A jigsaw is held by a closed handle on top. This part is the soft surface on the handle's left half, where palm and thumb rest.

Positions are x from the toe of the sole and z above the sole, in mm.

- Handle beneath it (x: underside / top / half width): 56: 147 / 188 / 16.7; 80: 143 / 188.3 / 17; 110: 139.7 / 184.5 / 17; 140: 138.5 / 176 / 16.3. Its sides are rounded into top and underside. The full surface comes with the housing.
- Ahead of about x 50 the housing's front column stands out past the handle's side, and the skin's front end lies on it. Its half width is 20.3 near z 144 and narrows to 15.5 near z 175.
- Keep clear of a round button collar, 20.5 across at x 97.3, z 157.
- Keep clear of a ribbed finger pad below z 156.5, from x 115.5 to 148.
- Keep clear of a raised hood ahead of a line from (53, 178) to (56.5, 195).
- It must not peel or creep under a sweaty hand pushing with 100 N.
- 100,000 a year.

The hand needs friction and a little give, and the edges must not lift. I choose TPE, moulded straight onto the nylon housing, so there is no glue line. It must be a grade made to bond to nylon: common TPE hardly sticks to it and would peel.

The skin follows the handle at about 1 mm, which adds only 2 mm to the width in the hand. Its outline runs past the button collar at z 168, just above the collar's edge at 167.25, and stays above the finger pad. At the front it stops 0.8 mm behind the hood.

Four round studs on its inner face, 2.5 mm across at their ends, fill pits in the housing. They help to keep the skin from creeping along the handle where the bond weakens. They can't replace the bond: 100 N on their 20 mm² is 5 MPa, near the strength of a soft TPE. They widen toward the skin, so they resist sliding, while the bond resists peeling.

Five windows in the skin leave the housing visible. Their edges and the outline have about one degree of draft, so the tool shuts off on the housing and opens sideways.

The model, in CadQuery:

```python
"""Left grip, drawn in the side view: X is the brief's x, Y is its z, and Z is the depth to the left
from the seam, the handle's middle plane where the housing's halves meet."""

import math
from itertools import accumulate
import cadquery as cq

FAR = 40  # beyond the widest place of a case
COLUMN = [(92, 0, 10, 18.5, 17, 21), (138, 0.15, 12.3, 21, 16.5, 20.3), (162.5, 0.3, 24, 33, 12.5, 15.5)]  # z, rise, front, crease x and depth, half width
HANDLE = [  # x, underside, top, half width, lower and upper rounding
    (32, 160, 181.5, 13.3, 6, 12), (44, 153, 185.5, 15.3, 6, 14), (56, 147, 188, 16.7, 6, 16), (68, 144.5, 188.7, 17, 6, 18),
    (80, 143, 188.3, 17, 6, 19), (92, 141.5, 187.3, 17, 6, 19), (102, 140.3, 186, 17, 6, 19), (110, 139.7, 184.5, 17, 6.5, 19),
    (118, 142.8, 182.7, 16.8, 12, 18), (128, 141.3, 180, 16.5, 14, 17), (140, 138.5, 176, 16.3, 14, 16),
    (152, 136, 171.5, 16, 13, 15), (162, 135.5, 167.5, 15.3, 12, 14), (171, 137, 162, 13.5, 10, 11), (177, 141, 155, 8, 6, 6)]
GRIP = [(57.3, 195), (53.8, 178), (39.5, 153), (45, 152.3), (52.5, 154), (59.5, 166.5), (81, 168), (99.5, 168), (103, 172), (101, 180.5), (105.5, 180),
        (111.5, 165), (148.5, 161), (155, 167), (158, 195)]
GRIP_WINDOWS = [
    [(53.5, 169.5), (56.5, 170.7), (59, 177), (71.5, 180.5), (77.5, 170), (59, 168.5)], [(45.5, 155.5), (49, 156.6), (53, 164), (55.5, 164), (51, 155.5), (46, 154.3)],
    [(80, 194), (83, 182), (89, 172), (90.8, 172), (85, 182.3), (82, 194)], [(88.5, 194), (91, 182), (96.5, 172), (98.3, 172), (93, 182.3), (90.5, 194)],
    [(112, 194), (111.5, 179), (116, 171.7), (142, 170), (146, 194)]]
GRIP_T = 1
GRIP_KEYS = [(55.5, 166.8, 15.3), (83, 171, 15.6), (118, 168, 15.2), (146, 163.5, 14)]  # x, z and floor of the pits that anchor it


def inset(points, by):
    """The polygon with each side moved inward."""
    sides = [cq.Vector(*b) - cq.Vector(*a) for a, b in zip(points, points[1:] + points[:1])]
    turn = math.copysign(1, sum(cq.Vector(*p).cross(s).z for p, s in zip(points, sides)))
    out = []
    for i, p in enumerate(points):
        u, v = sides[i - 1].normalized(), sides[i].normalized()
        sine = u.cross(v).z
        step = (v - u) * (by / sine) if abs(sine) > 1e-6 else cq.Vector(-v.y, v.x) * by
        out.append((p[0] + turn * step.x, p[1] + turn * step.y))
    return out


def tan(degrees):
    return math.tan(math.radians(degrees))


def prism(points, low=-1, high=FAR, draft=1.5, wall=0, at=0):
    """A drafted extrusion along Z that has the given outline at Z = at."""
    rings = [[cq.Vector(*p, z) for p in inset(points, wall + (z - at) * tan(draft))] for z in (low, high)]
    return cq.Solid.makeLoft([cq.Wire.makePolygon(ring, close=True) for ring in rings], True)


def peg(at, d, low, high, draft):
    """A round boss or pin along Z, d across at its low end."""
    return cq.Solid.makeCone(d / 2, d / 2 - (high - low) * tan(draft), high - low, cq.Vector(*at, low), cq.Vector(0, 0, 1))


def section(poles, spans, wall, z=0, rise=0, x=None):
    """Half a section from seam to seam, of Bezier spans: a plan at height z + rise * x, or a cross cut at x."""
    ring = inset(poles + [(u, -d) for u, d in poles[-2:0:-1]], wall)[:len(poles)]
    spots = [cq.Vector(u, z + rise * u, d) if x is None else cq.Vector(x, u, d) for u, d in ring]
    ends = [0, *accumulate(spans)]
    edges = [cq.Edge.makeLine(spots[a], spots[b]) if b - a == 1 else cq.Edge.makeBezier(spots[a:b + 1]) for a, b in zip(ends, ends[1:])]
    return cq.Wire.assembleEdges([*edges, cq.Edge.makeLine(spots[-1], spots[0])])


def column(t):
    plans = [section([(f, 0), (f + 0.6, 0.45 * c), (f + 0.4 * (k - f), 0.8 * c), (k, c), (k + 5, c + 0.6 * (w - c)), (k + 9, w), (k + 14, w),
                      (50, w), (54, w - 3), (58, w - 6.5), (60.2, 0.35 * w), (60.5, 0)], (3, 3, 2, 3), t, z - t * (z > 150), rise)
             for z, rise, f, k, c, w in COLUMN]
    return cq.Workplane(obj=cq.Solid.makeLoft(plans, True))


def handle(t):
    cuts = [section([(a, 0), (a + 0.3, 0.65 * w), (a + 0.35 * p, w), (a + p, w), (b - q, w), (b - 0.42 * q, w), (b - 0.6, 0.55 * w), (b, 0)], (3, 1, 3), t, x=x)
            for x, a, b, w, p, q in HANDLE]
    ends = prism([(32.5, 120), (190, 120), (190, 200), (33.5, 200)], wall=t if t > 0 else t / 4, draft=3)
    return cq.Workplane(obj=cq.Solid.makeLoft(cuts)).intersect(cq.Workplane(obj=ends))


def grip_keys():
    return cq.Workplane().newObject([peg((x, z), 2.5, floor, 20, -2) for x, z, floor in GRIP_KEYS])


def grip_outside():
    windows = cq.Workplane().newObject([prism(window, -2, FAR + 1, -1, at=8) for window in GRIP_WINDOWS])
    outline = cq.Workplane(obj=prism(GRIP, draft=1, at=14)).cut(windows)
    return handle(-GRIP_T).union(column(-GRIP_T)).intersect(outline)


result = grip_outside().cut(handle(0).union(column(0)).cut(grip_keys()))
```
